This removable shell closes a flooded towing model above its shaft plane (z 0), from x 320 to 2,400 mm aft of the nose; one is needed a year. Its outside is turned about the shaft from tangent arcs, radius/end slope: 345/65, 265/25, 400/10, 1330/2.5, 6700/−2, 5330/−8, 8700/−10.5, 3000/−15, 1580/−27. The sail adds 95/58, 225/28, 660/8, 1370/−8, 2500/−16, 810/−35 about z 250 from x 172, blended at R50.

It is lowered over 40 mm square struts at x 640 and 2,040, which move 8 mm fore and aft and carry 25 mm wide pads 10 mm proud. It also clears 35 mm posts at x 555 and 1,780, 12 mm stocks at x 1,900, z 0, 19.8 mm spigots at x 690, z 340, and a key at x 675, y 144. M4-threaded strips back the side seams, and M4-threaded tabs at z 60 and 172 the upright front one, which ends at z 235. Above that, two ABS nose pieces, which carry the sail forward to x 172, are cemented to this shell's front edge and lift off with it. Flow is 2 m/s.

The shell must hold a faired shape under about 2 kPa, yet lift off over two struts. For one piece a year I form ABS sheet over a plug, then trim, drill and paint it. The wall is 4 mm: an M4 countersink takes 2.25 mm and leaves 1.75 mm under the head.

Both strut openings are 64 mm long. That gives 12 mm each way, enough for the 8 mm movement, and lets the 10 mm pads pass with 2 mm to spare. Widths are 52 mm forward and 45 mm aft, with R9 corners.

The lifting posts get 40 mm holes, the spigots 20 mm and the key 12 mm. The stock holes are 16 mm, centred on the seam, so this shell carries half of each. Sixteen screws a side run 15 mm above the seam, 120 mm apart over most of its length. Four more hold the upright front seam.

CAD program (CadQuery, mm):

```python
"""Upper hull."""

import math
import cadquery as cq

HULL = [(345, 65), (265, 25), (400, 10), (1330, 2.5), (6700, -2), (5330, -8), (8700, -10.5), (3000, -15), (1580, -27)]
SAIL = [(95, 58), (225, 28), (660, 8), (1370, -8), (2500, -16), (810, -35)]
SAIL_X, SAIL_Z, BLEND = 172, 250, 50
WALL = 4
TAIL_X = 2400  # the shells end on the tail collar
BOW_X = 320  # upright seam of the bow panel
SEAM = 0.4
SEAM_STATIONS = [16, 110, 240, *range(360, 1801, 120), *range(2070, 2291, 110)]
SEAM_ROW = 15  # screws from the seam
SEAM_HOLE, SEAM_HEAD = 4.5, 9  # ISO 10642 M4
UPRIGHT_TABS = (60, 172)  # z on the upright seam
SAIL_PLANE_Z = 340
SAIL_STOCK_X = 690
STOCK_HOLE, SAIL_HOLE = 16, 20  # where the stocks pass the skin
CLAMP_Y = 150
CLAMP_T = 12
CLAMP_SCREW_X = 15
KEY_HOLE = 12
FIN_FRAME_X = 1939
RAIL_TOP = 70
LIFTS_X = (555, 1780)
LIFT_HOLE = 40
STRUTS_X = (640, 2040)
STRUT_WAYS, STRUT_WAY_R = ((64, 52), (64, 45)), 9  # openings in the skin, which a strut clears over its whole swing and slide
FOOT_T = 20
FOOT_GAP = 1
FOOT_Z = RAIL_TOP + FOOT_GAP
GAUGE_H = 36
STRUT_PLATE_T = 10
STRUT_FOOT_Z = FOOT_Z + FOOT_T + GAUGE_H + STRUT_PLATE_T
CASE_FRONT = 39
PLANE_X = FIN_FRAME_X - CASE_FRONT


def polar(r, angle):
    return r * math.cos(math.radians(angle)), r * math.sin(math.radians(angle))


def facing(at, way, x_dir):
    """A place whose z axis points along way."""
    return cq.Location(cq.Plane(origin=at, xDir=x_dir, normal=way))


def drilled(holes):
    """Holes as (place, diameter, depth). Each runs down the z axis of its place."""
    return [cq.Solid.makeCylinder(d / 2, depth + 3, cq.Vector(0, 0, -depth)).moved(place) for place, d, depth in holes]


def sunk(places, d, head, depth):
    """Countersunk holes."""
    side = [(0, 1), (head / 2 + 1, 1), (d / 2, (d - head) / 2), (d / 2, -depth), (0, -depth)]
    hole = cq.Workplane("XZ").polyline(side).close().revolve(360, (0, 0, 0), (0, 1, 0))
    hole = hole.solids().val().transformGeometry(cq.Matrix())
    return [hole.moved(place) for place in places]


def arcs(sail=False):
    """Each arc of a profile: its centre, its radius, and the slopes at its two ends."""
    here, slope = cq.Vector(SAIL_X if sail else 0, 0), 90
    for r, end in SAIL if sail else HULL:
        centre = here - cq.Vector(*polar(r, slope + 90))
        yield centre, r, slope, end
        here, slope = centre + cq.Vector(*polar(r, end + 90)), end


def hull_at(x, sail=False):
    """Radius of the hull at x, and its slope."""
    for centre, r, _, end in arcs(sail):
        if x <= centre.x + polar(r, end + 90)[0]:
            up = math.sqrt(r**2 - (x - centre.x) ** 2)
            return centre.y + up, (centre.x - x) / up


def skin(x, z, side):
    """The place on the hull at x and z, facing out, with its x axis level."""
    r, slope = hull_at(x)
    y = side * math.sqrt(r * r - z * z)
    out = cq.Vector(-slope * r, y, z)
    return facing((x, y, z), out, out.cross(cq.Vector(0, 0, side)))


def spun(sail=False, inset=0):
    side = cq.Workplane("XY").moveTo((SAIL_X if sail else 0) + inset, 0)
    for centre, r, a, b in arcs(sail):
        middle, end = (centre + cq.Vector(*polar(r - inset, t + 90)) for t in ((a + b) / 2, b))
        side = side.threePointArc(middle, end)
    return (
        side.lineTo(end.x, 0)
        .close()
        .revolve(360, (0, 0, 0), (1, 0, 0), clean=False)
        .rotate((0, 0, 0), (1, 0, 0), -90)
        .translate((0, 0, SAIL_Z if sail else 0))
    )


def hull_form(inset=0):
    """Hull and sail as one solid."""
    both = spun(False, inset).union(spun(True, inset), clean=False)
    return cq.Workplane(obj=both.solids().val().fillet(BLEND + inset, both.edges("%BSPLINE").vals()))


def room(x0, x1, z0, z1):
    return cq.Workplane("XY", origin=(x0, 0, z0)).box(x1 - x0, 1000, z1 - z0, centered=(False, True, False))


def seam_screws(stations):
    return [skin(x, SEAM_ROW, side) for side in (1, -1) for x in stations]


def tab_screws():
    hollow = 0.3  # of the skin over a tab's length
    return [skin(BOW_X, z, side) * cq.Location((SEAM_ROW, 0, -hollow / 2)) for side in (1, -1) for z in UPRIGHT_TABS]


def stock_ports():
    return [(skin(PLANE_X, 0, side), STOCK_HOLE, 2 * WALL) for side in (1, -1)]


def sail_ports():
    """Holes for the two root pads, and for the key to the clamp."""
    out = math.sqrt(hull_at(SAIL_STOCK_X, sail=True)[0] ** 2 - (SAIL_PLANE_Z - SAIL_Z) ** 2)
    x, y = SAIL_STOCK_X - CLAMP_SCREW_X, CLAMP_Y - CLAMP_T / 2
    over = SAIL_Z + math.sqrt(hull_at(x, sail=True)[0] ** 2 - y * y)
    pads = [(sail_stock(side) * cq.Location((0, 0, out + 6)), SAIL_HOLE, 18) for side in (1, -1)]
    return [*pads, (cq.Location((x, y, over + 7)), KEY_HOLE, 21)]


def tops(stations):
    """Heights of the skin at a station on the sail and at one on the back."""
    return [hull_at(x, sail)[0] + (SAIL_Z if sail else 0) for x, sail in zip(stations, (True, False))]


def shell_holes():
    """The places of the shell's screws, and its plain holes."""
    aft = [x for x in SEAM_STATIONS if x > BOW_X]
    lifts = [(cq.Location((x, 0, z + 5)), LIFT_HOLE, 16) for x, z in zip(LIFTS_X, tops(LIFTS_X))]
    return seam_screws(aft) + tab_screws(), [*stock_ports(), *sail_ports(), *lifts]


def sail_stock(side):
    return facing((SAIL_STOCK_X, 0, SAIL_PLANE_Z), (0, side, 0), (1, 0, 0))


screws, holes = shell_holes()
hull = hull_form().intersect(room(BOW_X + SEAM / 2, TAIL_X, SEAM / 2, 500))
hull = hull.cut(hull_form(WALL))
for x, way in zip(STRUTS_X, STRUT_WAYS):
    opening = cq.Workplane("XY", origin=(x, 0, STRUT_FOOT_Z)).rect(*way).extrude(400)
    hull = hull.cut(opening.edges("|Z").fillet(STRUT_WAY_R))
hull = hull.cut(cq.Workplane("XY").newObject(sunk(screws, SEAM_HOLE, SEAM_HEAD, 2 * WALL) + drilled(holes)))

result = hull
```
